In an overload clutch a row of 24 balls, 8 mm in diameter, lets a plate turn under a spring-loaded ring after a trip. This part spaces those balls evenly on a 292 mm circle, in an annular channel from 275 to 309 mm diameter that is 4 mm high and centred on the balls. The balls drop in from above during assembly, and the races carry all the spring force, so the cage sees only light pushes, at low speed and in grease. 200 a year.

Since the channel is flat and the load slight, a flat washer with round holes is enough. It is laser-cut from C260 brass sheet in one step, with no tool to pay for, and brass rubs kindly on the steel races.

I make it 3 mm thick, which leaves 1 mm of height in the channel. It runs from 277 to 307 mm in diameter, 1 mm clear of each wall, so the balls guide it and the walls don't.

The holes are 8.4 mm: the balls drop through freely and still have little room to wander. Between each hole and the edge 3.3 mm of brass remains, slightly more than the sheet's thickness, so the laser leaves no frail web.

The model, in build123d:

```python
"""Thrust cage."""

from build123d import *

CAGE_PLAY = 0.4
DETENT_CIRCLE = 292
THRUST_BALL, THRUST_BALLS = 8, 24
THRUST_CAGE_W = 15
THRUST_CAGE_T = 3
THRUST_PLACES = PolarLocations(DETENT_CIRCLE / 2, THRUST_BALLS).locations

with BuildPart() as cage:
    with BuildSketch():
        Circle((DETENT_CIRCLE + THRUST_CAGE_W) / 2)
        Circle((DETENT_CIRCLE - THRUST_CAGE_W) / 2, mode=Mode.SUBTRACT)
        with Locations(THRUST_PLACES):
            Circle((THRUST_BALL + CAGE_PLAY) / 2, mode=Mode.SUBTRACT)
    extrude(amount=THRUST_CAGE_T)

result = cage.part
```
